Lower half of the cage in a needle thrust bearing. Datum: shaft axis, and the lower machine face at z = 0.

- **Shaft:** 10 h8; it centres this part. Permitted bore 10.025 to 10.115 mm, outside 23.68 to 23.89 mm.
- **Rollers:** 14, equally spaced from 0°, 2.0 mm diameter (0/-0.01) and 4.5 mm long. Axes radial at z = 1.0, middles at radius 8.5. They must not drop out downward and need about 0.2 mm end play.
- **Cover:** dropped in last. It stands at z = 0.5 on skirts whose outward faces are at radii 5.385 and 11.55, with feet rounded 0.1. Its shoulders curve inward at radii 0.9 (bore) and 1.0 (outside), up to z = 1.8. It stops the rollers upward, near their ends.
- **Cover's tabs:** at 90° and 270°, 1.0 mm wide, radii 11.25 to 11.55, reaching down to z = 0.25.
- This part alone keeps the cover on and in line.
- It carries no thrust and must not touch the machine face. It turns at 2,000 rpm in gear oil, rubbed by rollers that spin at 17,000 rpm.
- 1,000,000 a year.

A thin ring with two walls does all of this, and at a million a year it is pressed from 0.3 mm DC01 strip. The floor lies from z = 0.2 to 0.5, clear of the machine face and under the cover's feet.

Each window narrows to 1.85 mm over its middle 1.8 mm, below the roller's axis. The cover holds the ends, so the middle is the place for these lips. The window's ends open to 2.15 mm, and its 4.7 mm length gives the end play.

The walls stand 0.05 mm clear of the skirts. Their top 0.35 mm is swaged over the shoulders, catching 0.1 mm at the bore and 0.15 mm outside, so no fastener is needed. The floor and lower walls are case-hardened against rubbing, while the edges stay soft for closing.

Two slots, 1.1 mm wide, take the tabs with 0.05 mm play each side. The bore is 10.07 mm.

The model, in CadQuery:

```python
"""Cage tray."""

import math
import cadquery as cq

ROLLERS = 14
ROLLER_D = 2.0  # ISO 3096 needle diameter, 0/-0.01, one bearing's set from one gauge of 0.002; it sets the height
PITCH_R = 8.5
BORE_D = 10.07  # ISO 3031 bore, 10 +0.025/+0.115, centred by a 10 h8 shaft
OUTSIDE_D = 23.8  # ISO 3031 outside, 24 -0.11/-0.32
CAGE_H = 1.6
SHEET = 0.3  # strip of both halves
PLAY = 0.05  # between each skirt and its wall, which is drawn to size
WALL_H = 1.25
BEND = 0.15  # inside radius at the floor
INNER_RIM_W, OUTER_RIM_W = 0.45, 0.5
RIM_EDGE = 0.1
RIM_H = 0.35  # only this much of each wall is swaged when the cage is closed
INNER_SHOULDER, OUTER_SHOULDER = 0.9, 1.0
WINDOW_L = 4.7
LIP_GAP = 1.85  # +-0.02, narrower than the roller: the lips of both halves guide it and keep it in
RELIEF_W = 2.15  # wider than the roller: the oil passes here
RAMP_L = 0.45  # from lip to relief
TRAY_LIP_L = 1.8
WINDOW_CORNER = 0.15
KEY_ANGLES = (90, 270)  # each midway between two windows
SLOT_W, SLOT_L, SLOT_CORNER = 1.1, 1.0, 0.1
ROLLER_R = ROLLER_D / 2
AXIS_Z = ROLLER_R
BOTTOM_Z, TOP_Z = AXIS_Z - CAGE_H / 2, AXIS_Z + CAGE_H / 2
FLOOR_Z, RIM_Z = BOTTOM_Z + SHEET, BOTTOM_Z + WALL_H
SWAGE_Z = RIM_Z - RIM_H
BORE_R, OUTSIDE_R = BORE_D / 2, OUTSIDE_D / 2
WALL_IN, WALL_OUT = BORE_R + SHEET, OUTSIDE_R - SHEET
SLOT_END = math.sqrt(WALL_OUT ** 2 - (SLOT_W / 2) ** 2)  # the slot runs up to the outer wall


def window(end_w, middle_w, middle_r, middle_l):
    """Corners of the window on +x: one width at both ends, another in the middle."""
    near, far = middle_r - middle_l / 2, middle_r + middle_l / 2
    steps = [(PITCH_R - WINDOW_L / 2, end_w), (near - RAMP_L, end_w), (near, middle_w),
             (far, middle_w), (far + RAMP_L, end_w), (PITCH_R + WINDOW_L / 2, end_w)]
    return [(x, -w / 2) for x, w in steps] + [(x, w / 2) for x, w in reversed(steps)]


TRAY_WINDOW = window(RELIEF_W, LIP_GAP, PITCH_R, TRAY_LIP_L)  # lips in the middle, below the roller's axis
SLOT = [(SLOT_END - SLOT_L, -SLOT_W / 2), (SLOT_END, -SLOT_W / 2), (SLOT_END, SLOT_W / 2), (SLOT_END - SLOT_L, SLOT_W / 2)]


def rim_seat(wall, tip, shoulder):
    """Start, middle and end of the arc where a swaged rim lies on the cover's shoulder."""
    side = math.copysign(1, tip - wall)
    across, centre_z = PLAY + shoulder, TOP_Z - shoulder  # the shoulder's centre, across from the wall
    rise = SWAGE_Z - centre_z
    lean = across - rise
    # The 45 degree spread meets the shoulder here
    start = (lean - math.sqrt(lean ** 2 - 2 * (across ** 2 + rise ** 2 - shoulder ** 2))) / 2
    end = abs(tip - wall)
    return [(wall + side * u, centre_z + math.sqrt(shoulder ** 2 - (across - u) ** 2))
            for u in (start, (start + end) / 2, end)]


def tray_ring():
    """The tray as closed: each wall's edge is swaged flat and spreads, at 45 degrees, onto the cover's shoulder."""
    inner_tip, outer_tip = BORE_R + INNER_RIM_W, OUTSIDE_R - OUTER_RIM_W
    inner = rim_seat(WALL_IN, inner_tip, INNER_SHOULDER)
    outer = rim_seat(WALL_OUT, outer_tip, OUTER_SHOULDER)
    outer_bend = BEND + SHEET
    return (
        cq.Workplane("XZ")
        .moveTo(WALL_OUT, SWAGE_Z)
        # Two straight walls on a flat floor
        .lineTo(WALL_OUT, FLOOR_Z + BEND)
        .tangentArcPoint((-BEND, -BEND))
        .lineTo(WALL_IN + BEND, FLOOR_Z)
        .tangentArcPoint((-BEND, BEND))
        .lineTo(WALL_IN, SWAGE_Z)
        # Inner rim
        .lineTo(*inner[0])
        .threePointArc(inner[1], inner[2])
        .lineTo(inner_tip, RIM_Z)
        .lineTo(BORE_R + RIM_EDGE, RIM_Z)
        .tangentArcPoint((-RIM_EDGE, -RIM_EDGE))
        # Bore, bottom and outside
        .lineTo(BORE_R, BOTTOM_Z + outer_bend)
        .tangentArcPoint((outer_bend, -outer_bend))
        .lineTo(OUTSIDE_R - outer_bend, BOTTOM_Z)
        .tangentArcPoint((outer_bend, outer_bend))
        .lineTo(OUTSIDE_R, RIM_Z - RIM_EDGE)
        .tangentArcPoint((-RIM_EDGE, RIM_EDGE))
        # Outer rim
        .lineTo(outer_tip, RIM_Z)
        .lineTo(*outer[2])
        .threePointArc(outer[1], outer[0])
        .close()
        .revolve(360, (0, 0, 0), (0, 1, 0))
    )


def punch(corners, height, corner_r):
    """A punch of that outline, with rounded corners."""
    return cq.Workplane("XY").polyline(corners).close().extrude(height).edges("|Z").fillet(corner_r)


tray = tray_ring()

# A window for each roller
window_punch = punch(TRAY_WINDOW, ROLLER_D, WINDOW_CORNER)
for i in range(ROLLERS):
    tray = tray.cut(window_punch.rotate((0, 0, 0), (0, 0, 1), i * 360 / ROLLERS))

slot_punch = punch(SLOT, FLOOR_Z + BEND, SLOT_CORNER)
for angle in KEY_ANGLES:
    tray = tray.cut(slot_punch.rotate((0, 0, 0), (0, 0, 1), angle))

result = tray
```
